Design the boss that holds one end of an excavator's 60 mm pin in the mount of a demolition grapple.

- Datum: the mount's middle plane. The excavator's arm fills the space up to 140 mm from it.
- An upright plate from 165 to 190 mm carries the boss.
- The pin is turned to 59.9 mm, to slide into a 60 mm bore, and ends at 256 mm. An M16 bolt crosses it at 228 mm and must lock it against turning and sliding.
- The pin's axis is 121 mm above the mount's base plate.
- Worst load: 29 kN across the pin at each boss, with shocks of about twice that.
- Two bosses share each pin and must line up.
- Used outdoors, in mud. 480 are needed a year.

The boss has to reach from the arm at 140 mm to beyond the cross bolt at 228 mm. At 106 mm long it ends at 246 mm. That leaves 18 mm outside the bolt's centre, and the pin stands out 10 mm.

Pressure doesn't set the length: 58 kN on 60 x 106 mm is only 9 MPa. The outside is 105 mm, a wall of 22.5 mm, which gives the seams and the 17.5 mm cross hole plenty of metal. The hole runs right through, 88 mm from the inner end, so an ordinary bolt locks the pin. Its nut must be a lock nut: on a round boss, under shocks, a plain one can work loose.

S355 hollow bar welds readily to the plate and leaves little to turn away. The boss is turned and cross-drilled first. The 60 mm bore is finished in line with its partner after welding, because the heat pulls the plates. Chamfers of 1 mm at both ends lead the pin in.

The part in build123d (millimetres):

```python
"""Carrier boss. Z runs outward from its inner end, which lies 140 mm from the mount's middle plane; Y is up."""

from build123d import *

METRIC = {8: (1.25, 9, 13, 5.3, 8, 13), 10: (1.5, 11, 16, 6.4, 10, 16), 12: (1.75, 13.5, 18, 7.5, 13.3, 18), 16: (2, 17.5, 24, 10, 16.4, 24)}
CLEAR = {d: row[1] for d, row in METRIC.items()}
LEAD = 1                            # lead-in chamfer
CARRIER_D = 60
CARRIER_BOSS_D, CARRIER_GAP, CARRIER_BOSS_L, CARRIER_BOLT_Y = 105, 280, 106, 228


def section(*points):
    """A half section (diameter, z) to revolve about Z."""
    with BuildSketch(Plane.XZ) as sketch:
        Polygon(*[(d / 2, z) for d, z in points], align=None)
    return sketch.sketch


def ends(d, length, lead=LEAD, start=0):
    """A round face with both its ends chamfered; a bore takes a negative lead."""
    return [(d - 2 * lead, start), (d, start + abs(lead)), (d, start + length - abs(lead)), (d - 2 * lead, start + length)]


def drilled(at, along, *steps):
    """The room of a hole from a point along a direction, in steps of (diameter, depth)."""
    with BuildPart(Plane(at, z_dir=along)) as room:
        for d, depth in steps:
            Cylinder(d / 2, depth, align=(Align.CENTER, Align.CENTER, Align.MIN))
    return room.part


def sleeve(d, bore, length, *holes):
    """A turned boss with lead-ins at both ends, less its cross holes."""
    with BuildPart() as boss:
        revolve(section(*ends(d, length), *ends(bore, length, -LEAD)[::-1]), Axis.Z)
        for hole in holes:
            add(hole, mode=Mode.SUBTRACT)
    return boss.part


CARRIER_BOSS_HOLE = CARRIER_BOLT_Y - CARRIER_GAP / 2

result = sleeve(CARRIER_BOSS_D, CARRIER_D, CARRIER_BOSS_L, drilled((0, -CARRIER_BOSS_D / 2, CARRIER_BOSS_HOLE), (0, 1, 0), (CLEAR[16], CARRIER_BOSS_D)))
```
